Each wafer shipper carries one identification label, so we use 10,000 a year. It goes on the outside of the lid's window, a flat, clear PET disc about 140 mm across.

The dies are seen through the same window, so cover no more of it than the print needs. The printed area is 34 mm square.

The label is applied in a clean room before the shipper is filled. It must stay flat and readable for a year at 18 to 28 °C, through handling with gloves and an occasional wipe with isopropanol. It must shed no fibres. It is used once and carries no load.

Paper would shed fibres and take up isopropanol, so this is white polyester film, 0.1 mm thick and self-adhesive.

A 38 mm square leaves a 2 mm margin round the 34 mm print, which allows for some error between printing and cutting. It covers about a tenth of the 140 mm window: 1,440 of 15,400 mm².

The corners have a 3 mm radius because a sharp corner is the first place a glove or wipe lifts. The print's own corners still fall inside that outline.

A steel-rule die cuts the outline from printed film. The die is cheap, and a plain outline with equal corners needs nothing more accurate.

The part in build123d (millimetres):

```python
"""Label."""

from build123d import *

LABEL_W = 38
LABEL_R = 3
LABEL_T = 0.1

with BuildPart() as part:
    with BuildSketch():
        RectangleRounded(LABEL_W, LABEL_W, LABEL_R)
    extrude(amount=LABEL_T)

result = part.part
```
